Please design the cover of a benchtop syringe pump, 1,500 a year. Datum: centre of the mechanism plate's top face, 102 mm above the bench.

- Plate: 292 × 90 × 6 mm, flush with your deck, M3 screws at (−65, ±35) and (82, ±25).
- Motor and belt hang below it at x −141 to −53, y ±25.2, and shift 6 mm right during fitting. A 3 mm foam ring seals round them.
- A clamp screw reaches 15.7 mm down at x 125.5.
- Steel chassis with mains electronics: floor 294 mm wide, 94.8 mm down, reaching y −152; rear face at y 60. M3 screws at x ±143, 20 and 77 mm down; M4 at (±76, −139).
- Touch screen in front: glass 105.5 × 67 mm, screws at ±59 × ±30. An overlay of 136 × 101 × 0.5 mm is glued on over its screws and the glass's edge, with a foam gasket between overlay and glass.
- Run lamp: 5 mm, at (113.5, −96), its flange seated 14 mm down.

Syringes leak, and spills must stay off the electronics. It's wiped with ethanol. People lift the 5 kg pump by it. Limit: 350 × 250 mm.

The cover has to carry the plate and screen and keep liquid away from mains parts. I mould it in flame-rated PC-ABS: 1,500 a year pays for a tool that forms the arched front, screen recess and sump in one piece. The inner faces follow the outer ones at 3.5 mm, so the walls cool evenly, and the sides have 1° of draft.

The plate lies in a recess with about 0.4 mm round it. Liquid that enters this gap falls into a 3 mm sump and leaves by a gutter in the right side, whose floor is 7.5 mm lower. At 16.5 mm below the deck, the gutter also clears the clamp screw by 0.8 mm.

The motor opening is 96 × 51 mm. Its 0.9 mm kerb leaves 2.1 mm for the foam, which is squeezed by 30%. The plate's screw bosses are blind, with 1.5 mm of plastic under each hole, so they can't leak. The screws of plate and chassis hold in threaded inserts, melted into 4 mm holes for M3 and 5 mm holes for M4.

The screen slopes at 43°, in a window 0.5 mm clear of the glass all round. The overlay lies in a pocket 0.5 mm deep and, with its gasket, closes this gap to spills. The run lamp is glued into its 5 mm hole all round, to keep them out there too. Resistance to ethanol is to be tested.

The part in CadQuery (millimetres):

```python
"""Housing. Heights count from the bench, 102 mm below the brief's datum; x and y are the brief's."""

import cadquery as cq
from math import cos, pi, radians, sin, tan

DECK, HEM, REAR, FRONT = 102, 5, 60, -156  # top, lower edge, rear face, foremost point
HALF_W, WALL, DRAFT = 149.5, 3.5, 1  # half the width at the deck
NOSE_R, BOW_R = 90, 1400  # the front's arch from the side, its bow from above
SLOPE, RECESS_Y, RECESS_W, RECESS_L, RECESS_BOW = 43, -61.5, 174, 113, 5.5
PANEL = cq.Plane((0, RECESS_Y, DECK), (1, 0, 0), (0, -sin(radians(SLOPE)), cos(radians(SLOPE))))  # floor of the recess
OVERLAY_W, OVERLAY_TOP, OVERLAY_END, OVERLAY_R, OVERLAY_T = 136, 5.5, 106.5, 15, 0.5
SCREEN_AT = 53
GLASS = (105.5, 67)
SCREEN_PLACE = cq.Plane(PANEL.toWorldCoords((0, -SCREEN_AT, -OVERLAY_T)), PANEL.xDir, PANEL.zDir)
WINDOW = (GLASS[0] + 1, GLASS[1] + 1)
DISPLAY_HOLES = [(x, y) for x in (-59, 59) for y in (-30, 30)]
LAMP = (113.5, -96, 88)  # where the run lamp's flange seats
FLANGE_T, FLANGE_W = 3.6, 12  # rim of the rear opening
REAR_SCREWS = [(x, z) for x in (-143, 143) for z in (25, 82)]
FLOOR_SCREWS = [(x, -139) for x in (-76, 76)]
MOTOR_GAP_X, MOTOR_GAP, MOTOR_GAP_R = -90, (96, 51), 3  # opening in the deck
SUMP = 3
KERB_W = 5.4
KERB_H = 0.9
DRAIN_X, DRAIN_W, DRAIN_DEPTH = 119, 10, 16.5  # spills leave by a gutter in the right side, which also takes the clamp screw's tip
BOSS_D, BOSS_HOLE = 8, (4, 5)  # blind, for the plate's screws
FOOT_H = 6
SHEET = 1.2
CHASSIS_W = 294
CHASSIS_TOP = 98
FLOOR = FOOT_H + SHEET
PLATE_L, PLATE_W, PLATE_T = 292, 90, 6
PLATE_SCREWS = [(x, s * y) for x, y in ((-65, 35), (82, 25)) for s in (-1, 1)]
SUMP_Z = DECK - PLATE_T - SUMP


def rounded(*corners):
    """A flat outline through corners (x, y) or (x, y, radius)."""
    outline = cq.Sketch().polygon([c[:2] for c in (*corners, corners[0])])
    for x, y, r in (c for c in corners if len(c) > 2):
        outline = outline.vertices(cq.selectors.NearestToPointSelector((x, y, 0))).fillet(r).reset()
    return outline


def symmetric(*half):
    """The same, from its half on the +x side."""
    return rounded(*half, *[(-c[0], *c[1:]) for c in half[::-1]])


def rounded_rect(length, width, r):
    return cq.Sketch().rect(length, width).vertices().fillet(r).reset()


def recess(inset):
    """The hollow that takes the screen, drawn in the panel's own frame and then set in place: steep sides and a bowed ledge."""
    side, ledge, radius = radians(20), radians(50), RECESS_W ** 2 / 8 / RECESS_BOW
    w, r, centre = RECESS_W / 2 + inset * tan(pi / 4 - side / 2), radius + inset * tan(pi / 4 - ledge / 2), radius - RECESS_L
    sides = (
        cq.Workplane("XZ", origin=(0, 30, 0))
        .placeSketch(symmetric((w, -inset, 3 + inset), (w + 40 * tan(side), 40 - inset)))
        .extrude(220)
    )
    hollow = (
        cq.Workplane("XZ", origin=(0, centre, 0))
        .placeSketch(rounded((0, -inset), (r, -inset, 5 + inset), (r + 30 * tan(ledge), 30 - inset), (0, 30 - inset)))
        .revolve(360, (0, 0, 0), (0, 1, 0))
        .intersect(sides)
    )
    return hollow.val().moved(cq.Location(PANEL))


def housing_form(inset):
    """The housing as a solid, all its faces but the rear moved in by inset; the inner ones run out below."""
    r, low, lean = NOSE_R - inset, HEM - inset, radians(3)
    crest, knee = (BOW_R - NOSE_R, DECK - inset), (BOW_R - NOSE_R + r * cos(lean), DECK - NOSE_R + r * sin(lean))
    middle = (pi / 2 + lean) / 2
    sides = (
        cq.Workplane("XZ", origin=(0, REAR, 0))
        .placeSketch(symmetric(
            (HALF_W - inset + (DECK + 5) * tan(radians(DRAFT)), -5),
            (HALF_W - inset - 5 * tan(radians(DRAFT)), DECK + 5),
        ))
        .extrude(230)
    )
    form = (
        cq.Workplane("XZ", origin=(0, FRONT + BOW_R, 0))
        .moveTo(*crest)
        .threePointArc((BOW_R - NOSE_R + r * cos(middle), DECK - NOSE_R + r * sin(middle)), knee)
        .lineTo(knee[0] + (knee[1] - low) * tan(lean), low)
        .lineTo(0, low)
        .lineTo(0, crest[1])
        .close()
        .revolve(360, (0, 0, 0), (0, 1, 0))
        .intersect(sides)
    )
    if not inset:
        form = form.edges().filter(
            lambda e: abs(e.Center().x) > HALF_W - 1 and e.Center().z > HEM + 1 and e.Center().y < REAR - 1
        ).fillet(2)
    form = form.cut(recess(inset))
    if not inset:
        form = (
            form.faces().filter(lambda f: f.BoundingBox().xlen > 2 * HALF_W - 10)
            .edges().filter(
                lambda e: abs(e.Center().x) < RECESS_W / 2 + 20 and e.Length() < RECESS_W + 30 and e.Center().z > HEM + 10
            )
            .fillet(2)
        )
    seat = (  # seat of the mechanism plate
        cq.Workplane("XY", origin=(0, 0, SUMP_Z - inset))
        .placeSketch(rounded_rect(PLATE_L + 0.6 + 6 * inset, PLATE_W + 0.6 + 2 * inset, 2))
        .extrude(PLATE_T + SUMP + 1, taper=-DRAFT)
    )
    gutter = (
        cq.Workplane("XY", origin=(HALF_W, 0, DECK - DRAIN_DEPTH - inset))
        .placeSketch(rounded_rect(2 * (HALF_W - DRAIN_X + inset), DRAIN_W + 2 * inset, 2 + inset))
        .extrude(DRAIN_DEPTH + 1, taper=-DRAFT)
    )
    return form.cut(seat).cut(gutter)


def motor_gap(grow=0):
    return cq.Workplane("XY", origin=(MOTOR_GAP_X, 0, SUMP_Z)).placeSketch(
        rounded_rect(MOTOR_GAP[0] + 2 * grow, MOTOR_GAP[1] + 2 * grow, MOTOR_GAP_R + grow)
    )


def overlay_pocket(grow):
    """The shallow pocket for the overlay, with a bowed lower edge and sloping sides."""
    half_w, top, end, bow = OVERLAY_W / 2 + grow, OVERLAY_TOP - grow, OVERLAY_END + grow, 3
    pocket = (
        cq.Workplane("XY", origin=(0, 0, -OVERLAY_T))
        .moveTo(-half_w, bow - end)
        .lineTo(-half_w, -top)
        .lineTo(half_w, -top)
        .lineTo(half_w, bow - end)
        .threePointArc((0, -end), (-half_w, bow - end))
        .close()
        .extrude(2 * OVERLAY_T)
        .edges("|Z").fillet(OVERLAY_R + grow)
        .faces("<Z").chamfer(OVERLAY_T)
    )
    return pocket.val().moved(cq.Location(PANEL))


def housing_moulding():
    rim = REAR - SHEET
    flange = (  # rim of the rear opening
        cq.Workplane("YZ")
        .polyline([
            (rim - FLANGE_T, FLOOR + 2),
            (REAR + 1, FLOOR + 2),
            (REAR + 1, DECK),
            (rim - FLANGE_T - DECK * tan(radians(0.5)), DECK),
        ])
        .close()
        .extrude(160, both=True)
    )
    floor = cq.Workplane("XY", origin=(0, 0, FLOOR))
    posts = (  # hollow posts for the floor screws
        floor.pushPoints(FLOOR_SCREWS).circle(4.5).extrude(30, taper=-0.5)
        .cut(cq.Workplane("XY", origin=(0, 0, FLOOR)).pushPoints(FLOOR_SCREWS).circle(2.5).extrude(30, taper=0.5))
    )
    room = (
        housing_form(WALL)
        .cut(flange)
        .cut(posts)
        .cut(cq.Workplane(obj=cq.Solid.makeCone(4.3, 4.6, 14, cq.Vector(*LAMP))))
    )

    housing = housing_form(0).cut(room)
    housing = housing.cut(
        cq.Workplane("XY")
        .box(CHASSIS_W + 0.6, SHEET, CHASSIS_TOP + 0.3, centered=(True, False, False))
        .translate((0, rim, 0))
    )
    housing = housing.cut(
        cq.Workplane("XZ", origin=(0, REAR, 0))
        .placeSketch(symmetric((HALF_W - FLANGE_W + 1.5, 0), (HALF_W - FLANGE_W, CHASSIS_TOP - 6, 4)))
        .extrude(8)
    )
    housing = housing.cut(cq.Workplane("XZ", origin=(0, REAR, 0)).pushPoints(REAR_SCREWS).circle(4 / 2).extrude(8))
    housing = housing.cut(cq.Workplane("XY", origin=(0, 0, FLOOR)).pushPoints(FLOOR_SCREWS).circle(5 / 2).extrude(7))

    # the lamp's seat and its mouth
    housing = housing.cut(cq.Workplane("XY", origin=LAMP).circle(2.5).extrude(15))
    housing = housing.cut(cq.Workplane(obj=cq.Solid.makeCone(3.1, 3.3, 10, cq.Vector(*LAMP) + cq.Vector(0, 0, 5))))

    housing = housing.union(motor_gap(KERB_W).extrude(KERB_H))
    housing = housing.cut(motor_gap().extrude(WALL + 1, both=True))

    housing = housing.union(
        cq.Workplane("XY", origin=(0, 0, SUMP_Z)).pushPoints(PLATE_SCREWS).circle(BOSS_D / 2).extrude(SUMP)
    )
    housing = housing.cut(
        cq.Workplane("XY", origin=(0, 0, DECK - PLATE_T))
        .pushPoints(PLATE_SCREWS)
        .circle(BOSS_HOLE[0] / 2)
        .extrude(-BOSS_HOLE[1])
    )

    housing = housing.cut(overlay_pocket(OVERLAY_T + 0.1))
    return housing.cut(cq.Workplane(SCREEN_PLACE).box(*WINDOW, 2 * WALL))


result = (
    housing_moulding()
    .copyWorkplane(cq.Workplane(SCREEN_PLACE))
    .pushPoints(DISPLAY_HOLES)  # under the overlay
    .cskHole(3.4, 6.8, 90, depth=WALL)
)
```
